Please draw the cover for the motor controller inside a mower's control box. It protects the circuit board from loose cables and carries the cooling fan.

Datum: the middle of the base plate's upper face. The plate is 176 x 148 mm, with 4.5 mm holes at (±44, ±67), and is screwed from behind, through the box's wall. The board is 170 x 110 and its upper face is 5.6 mm up. Heavy terminals stand along both short ends, from 70 mm out, and their leads must come straight off. The fan is 50 x 50 x 10 with holes on a 40 mm square. It hangs inside the cover and blows on the board, so fingers and cables must stay out of it. Dusty air, some vibration, 300 a year.

A hat section does it: one strip of 1 mm DC01 with four bends, lasered, bent and powder coated. The sides stand 116 mm apart outside, which leaves 2 mm beside the board. Feet reach out to the plate's edges.

Both ends are open. The cover is 112 mm long and the board 170, so 29 mm of board shows at each end, and the terminals stay free. The fan's air leaves the same way, over the parts that get warm.

At 40 mm high there are 23 mm between fan and board. The grille is cut into the top itself: four rings of 3.2 mm slots, held by a cross of 2.5 mm webs. The slots are too narrow for a finger. The open ends are not: they leave 33 mm above the board, and the fan begins only 31 mm in, so with the grille alone a finger or a loose cable reaches its blades from below. A bought 50 mm wire finger guard under the fan stops both. Its gaps may be 6 mm at most: a finger is about twice as thick, and a loop of cable doesn't bend that tightly. Four M4 x 20 screws hold it, through cover, fan and guard, with lock nuts below, all fitted before the cover goes on. Cover, fan, guard and nut take 1 + 10 + 2 + 5 = 18 mm, so the nuts grip fully; they are drawn up only lightly, for the fan's frame is plastic. The cover's holes for these screws are 4.5 mm, so the heads need no washers. The screws end 14 mm above the board, and its designer is asked to keep the parts under them below 10 mm. The feet have 5.4 mm holes for clinch nuts, since the screws come from behind and nobody can hold a loose nut there.

The model, in FreeCAD:

```python
"""Controller cover. Open at both ends for the terminals, with a ring grille over its fan."""

import math
import FreeCAD as App
import Part
from FreeCAD import Vector

BASE_W = 148
HOOD_T, HOOD_L, HOOD_HALF, HOOD_H = 1, 112, 58, 40
HOOD_SCREWS = [(x, y) for x in (-44, 44) for y in (-67, 67)]
HOOD_FAN = 50
HOOD_FAN_PITCH = 40
CLINCH = {4: (5.4, 7.9), 5: (6.4, 8.7)}  # hole and body of a clinch nut


def strip(points, t, r):
    """The section of a sheet t thick whose middle follows the points, with bends of inside radius r."""
    corners = [Vector(0, *p) for p in points]
    ways = [(b - a).normalize() for a, b in zip(corners, corners[1:])]
    lefts = [Vector(0, -w.z, w.y) for w in ways]
    sides = []
    for side in (t / 2, -t / 2):
        edges = []
        last = corners[0] + lefts[0] * side
        for p, u, v, m, n in zip(corners[1:], ways, ways[1:], lefts, lefts[1:]):
            back = (r + t / 2) * math.tan(u.getAngle(v) / 2)
            start, end = p - u * back + m * side, p + v * back + n * side
            turn = 1 if u.cross(v).x > 0 else -1
            centre = p - u * back + m * (turn * (r + t / 2))
            middle = centre - (m + n).normalize() * (turn * (r + t / 2) - side)
            edges.append(Part.LineSegment(last, start).toShape())
            edges.append(Part.Arc(start, middle, end).toShape())
            last = end
        edges.append(Part.LineSegment(last, corners[-1] + lefts[-1] * side).toShape())
        sides.append(edges)
    first, last = [
        Part.LineSegment(p + n * (t / 2), p - n * (t / 2)).toShape()
        for p, n in ((corners[0], lefts[0]), (corners[-1], lefts[-1]))
    ]
    return Part.Face(Part.Wire(sides[0] + [last] + sides[1][::-1] + [first]))


t, y = HOOD_T, HOOD_HALF - HOOD_T / 2
section = strip([(-BASE_W / 2, t / 2), (-y, t / 2), (-y, HOOD_H - t / 2), (y, HOOD_H - t / 2), (y, t / 2), (BASE_W / 2, t / 2)], t, t)
cover = section.translated(Vector(-HOOD_L / 2, 0, 0)).extrude(Vector(HOOD_L, 0, 0))

top = Vector(0, 0, HOOD_H - t)
bars = [
    Part.makeBox(HOOD_FAN, 2.5, t, top + Vector(-HOOD_FAN / 2, -1.25, 0)),
    Part.makeBox(2.5, HOOD_FAN, t, top + Vector(-1.25, -HOOD_FAN / 2, 0)),
]
cuts = []
for r in (22, 17, 12, 7):
    ring = Part.makeCylinder(r + 1.6, t, top).cut(Part.makeCylinder(r - 1.6, t, top))
    cuts += ring.cut(bars).Solids
for x in (-HOOD_FAN_PITCH / 2, HOOD_FAN_PITCH / 2):
    for y in (-HOOD_FAN_PITCH / 2, HOOD_FAN_PITCH / 2):
        cuts.append(Part.makeCylinder(4.5 / 2, t, top + Vector(x, y, 0)))  # M4 screws, through fan and finger guard
for x, y in HOOD_SCREWS:
    cuts.append(Part.makeCylinder(CLINCH[4][0] / 2, t, Vector(x, y, 0)))
cover = cover.cut(cuts)

result = cover
Part.show(result)
```
